The magnet body of a spring-applied holding brake carries the coil that pulls a flat armature across a 0.1 mm gap against four springs, 3 mm across, each giving 19 N at 12.1 mm length. It centres in a 13 mm bore, is held by two M2 screws at 14 mm radius, 90° and 270° from the motor's leads, and lets a 6 mm shaft turn through it, all inside a 33.4 mm housing bore. The coil's bobbin measures 15.7 mm inside, 23.2 mm outside and 17.1 mm long, with a lug 6.2 mm wide reaching to 12.9 mm radius; the leads pass in a flat sleeve 6.6 mm wide between 12.8 and 16 mm radius. Three M2 screws at 14 mm radius, at 60°, 180° and 300°, hold the parts in front of the armature. Yearly need: 12,000.

The pot carries magnetic flux, and its groove and slot all run along the axis. Pressed and sintered soft iron gives both; the screw holes and spring pockets are drilled and the pole face ground.

It is 32.6 mm across and 21 mm high. The coil groove runs from 15.6 to 23.4 mm diameter and is 17.5 mm deep, so the bobbin lies 0.4 mm below the pole face. The inner pole has 157 mm² of iron. The 3.5 mm floor offers π × 15.6 × 3.5 = 172 mm² where the flux turns outward, so it is no bottleneck.

A 6.6 mm slot cuts the whole outer wall. It lets the bobbin's lug in and takes the leads inside the pot's outline. The spring pockets, 3.2 mm wide and 12 mm deep, stand at 30°, 150°, 210° and 330° from it, so the combined push runs through the axis. They leave 0.7 mm of iron on either side.

CAD program (CadQuery, mm):

```python
"""Brake body."""

import math
import cadquery as cq

BRAKE_D = 32.6
BRAKE_H = 21
BRAKE_BORE = 6.6
BRAKE_PILOT_D, BRAKE_PILOT_H = 13, 1.5
COIL_GROOVE, COIL_DEPTH = (15.6, 23.4), 17.5
LEAD_ANGLE, LEAD_SLOT_W, LEAD_SLOT_AT = 115, 6.6, 11  # a slot down the whole pot lets the coil in with its leads, and takes the motor's leads
BRAKE_PITCH_R = 14
MOUNT_ANGLES, SPACER_ANGLES, SPRING_ANGLES = (90, 270), (60, 180, 300), (30, 150, 210, 330)  # from the lead slot
SPRING_POCKET_D, SPRING_POCKET_DEPTH = 3.2, 12
SCREW = {2: (0.4, 3.8, 2, 1.5, 2.3), 2.5: (0.45, 4.5, 2.5, 2, 2.8), 3: (0.5, 5.5, 3, 2.5, 3.2), 4: (0.7, 7.4, 2.4, 3.9, 4.3)}
SPACER_THREAD = (2, 5.5, 6.5)


def polar(r, angle):
    return r * math.cos(math.radians(angle)), r * math.sin(math.radians(angle))


def slope(angle):
    return math.tan(math.radians(angle))


BRAKE_SCREWS, SPACER_PLACES, SPRING_PLACES = [[polar(BRAKE_PITCH_R, LEAD_ANGLE + a) for a in angles] for angles in (MOUNT_ANGLES, SPACER_ANGLES, SPRING_ANGLES)]


def profile(*points):
    """A half section (radius, z), to be revolved about z."""
    return cq.Workplane("XZ").polyline(points).close()


def tapped_hole(size, thread, drill):
    """A blind thread that goes down from z = 0, with the rest of its tap drill."""
    core = (size - SCREW[size][0]) / 2
    return profile(
        (0, 0), (size / 2, 0), (size / 2, -thread), (core, -thread), (core, -drill), (0, -drill - core * slope(31))
    ).revolve(360, (0, 0, 0), (0, 1, 0))


def slotted_pot(height):
    """The pot's outside, with the lead slot."""
    slot = cq.Workplane("XY", origin=(LEAD_SLOT_AT, 0, 0)).box(BRAKE_D / 2, LEAD_SLOT_W, height, centered=(False, True, False))
    return (
        cq.Workplane("XY")
        .circle(BRAKE_D / 2)
        .extrude(height)
        .cut(slot)
        .edges("|Z")
        .edges(">X")
        .fillet(0.8)
        .rotate((0, 0, 0), (0, 0, 1), LEAD_ANGLE)
    )


def brake_blank(height):
    """The pot as it is pressed: pilot, inner pole, coil groove and slotted outer pole."""
    pilot_r = BRAKE_PILOT_D / 2 - 0.1
    pilot = profile(
        (0, -BRAKE_PILOT_H), (pilot_r - 0.25, -BRAKE_PILOT_H), (pilot_r, 0), (0, 0)
    ).revolve(360, (0, 0, 0), (0, 1, 0))
    bore = cq.Workplane("XY", origin=(0, 0, -BRAKE_PILOT_H)).circle(BRAKE_BORE / 2).extrude(height + BRAKE_PILOT_H)
    groove = (
        cq.Workplane("XY", origin=(0, 0, BRAKE_H - COIL_DEPTH))
        .circle(COIL_GROOVE[1] / 2)
        .circle(COIL_GROOVE[0] / 2)
        .extrude(height)
    )
    return slotted_pot(height).union(pilot).cut(bore).cut(groove)


thread = tapped_hole(*SPACER_THREAD)
body = (
    brake_blank(BRAKE_H)
    .faces(">Z")
    .workplane(origin=(0, 0, BRAKE_H))
    .pushPoints(BRAKE_SCREWS)
    .hole(SCREW[2][4])
    .pushPoints(SPRING_PLACES)
    .hole(SPRING_POCKET_D, SPRING_POCKET_DEPTH)
)
for x, y in SPACER_PLACES:
    body = body.cut(thread.translate((x, y, BRAKE_H)))

result = body
```
